Drone cameras are changed by hand, and this part is the camera's side of a bayonet that holds 0.96 kg, or 28 N in a hard landing; 20,000 a year, outdoors. From the pan motor's flange, z up: the flange has three M2 threads on a 9.5 mm radius, the first at 90 degrees; the aircraft's socket has its mouth at z = 5.5, a 30 mm bore 9 mm deep, and a key at 180 degrees, 2.7 mm wide at the mouth and 3 mm at the bore's end, reaching in to radius 12.3 from the mouth upward. A loose lock ring, bored 30.4 mm up to z = 2.2 and 37.9 mm above, pushes up through a 30.6 x 33.6 mm wave spring that gives 80 N at 0.8 mm height. The ring's inner stops (radius 17.1, z = 1.7 to 5.1) lie at 86 and 154 degrees when shut and must limit it to a 60 degree turn, which may start only once the key is found; an electrical contact block, 9.84 mm across under a 14 mm flange, seats at z = 2.5.

Every feature here faces up or down, so a simple die forms it, and A380 bears the spring's and ring's wear better than plastic would. Only the three screw holes are drilled afterwards.

A spigot of 29.9 mm centres the plug in the socket's bore. It reaches z = 9.5, which is 4 mm above the mouth. Its rim has one slot, flared at the top. Until the key finds that slot, the plug stands 4 mm too low and the ring can't engage.

A flange from z = 3 to 5.5, 33.8 mm across, seats against the socket's mouth. The spring presses on its underside, 0.8 mm above the ring's lip, so it gives its 80 N, well over the 28 N load. A tab 8 degrees wide, centred on 150 degrees, reaches to radius 18.7 inside the ring and meets its stops after 60 degrees. The floor is 2.5 mm thick, with a 10.2 mm hole for the contact block.

CAD program (FreeCAD, mm):

```python
"""Payload plug. The pan motor's flange, from which the brief counts z, lies at z = 200.5 here."""

import math
import FreeCAD as App
import Part
from FreeCAD import Vector

UP = Vector(0, 0, 1)
LEFT = Vector(1, 0, 0)
SOCKET_Z = 206
PLUG_Z = 200.5
SOCKET_R = 17
SOCKET_BORE = 15
LUG_R = 18.8
TAB_ANGLE = 150
KEY_W = 3
ROTOR_SCREW_R = 8


def both(half):
    """A symmetric outline from its +x half."""
    return [*half, *[(-p[0], *p[1:]) for p in reversed(half)]]


def polar(radius, count, start=0):
    return [(radius * math.cos(t), radius * math.sin(t)) for t in (math.radians(start + 360 * k / count) for k in range(count))]


def face(points):
    """A flat face from its corners."""
    return Part.Face(Part.makePolygon([*points, points[0]]))


def spun(profile, angle=360):
    """A profile of (radius, z) revolved about the Z axis."""
    return face([Vector(r, 0, z) for r, z in profile]).revolve(Vector(0, 0, 0), UP, angle)


def arc_block(profile, start, end):
    """A profile of (radius, z) revolved from one angle to another."""
    return spun(profile, end - start).rotated(Vector(0, 0, 0), UP, start)


PLUG_FLANGE = SOCKET_Z - 2.5
PLUG_FLOOR = PLUG_Z + 2.5
PLUG_TOP = SOCKET_Z + 4
PLUG_SCREWS = polar(ROTOR_SCREW_R + 1.5, 3, 90)
PLUG_HOLES = [Part.makeCylinder(2.2 / 2, 3.5 + 0.5, Vector(x, y, PLUG_Z - 0.5)) for x, y in PLUG_SCREWS]
cast = False

r, half = SOCKET_BORE - 0.05, KEY_W / 2
plug = spun([(5, PLUG_Z), (r, PLUG_Z), (r + 0.1, PLUG_FLANGE), (SOCKET_R - 0.1, PLUG_FLANGE), (SOCKET_R - 0.2, SOCKET_Z), (r, SOCKET_Z), (r - 0.12, PLUG_TOP - 0.5), (r - 0.6, PLUG_TOP),
             (12.7, PLUG_TOP), (12.3, PLUG_FLOOR), (5.1, PLUG_FLOOR)])
lug = arc_block([(r, PLUG_FLANGE), (LUG_R - 0.1, PLUG_FLANGE), (LUG_R - 0.2, SOCKET_Z - 0.4), (r, SOCKET_Z - 0.4)], TAB_ANGLE - 4, TAB_ANGLE + 4)
plug = plug.fuse(lug).removeSplitter()

start, end = -SOCKET_R - 1, -11
keyway = both([(half - 0.1, SOCKET_Z - 0.3), (half, PLUG_TOP - 1), (half + 1, PLUG_TOP + 0.1)])
plug = plug.cut(face([Vector(start, y, z) for y, z in keyway]).extrude(LEFT * (end - start)))
if not cast:
    plug = plug.cut(PLUG_HOLES)

result = plug.removeSplitter()
Part.show(result)
```
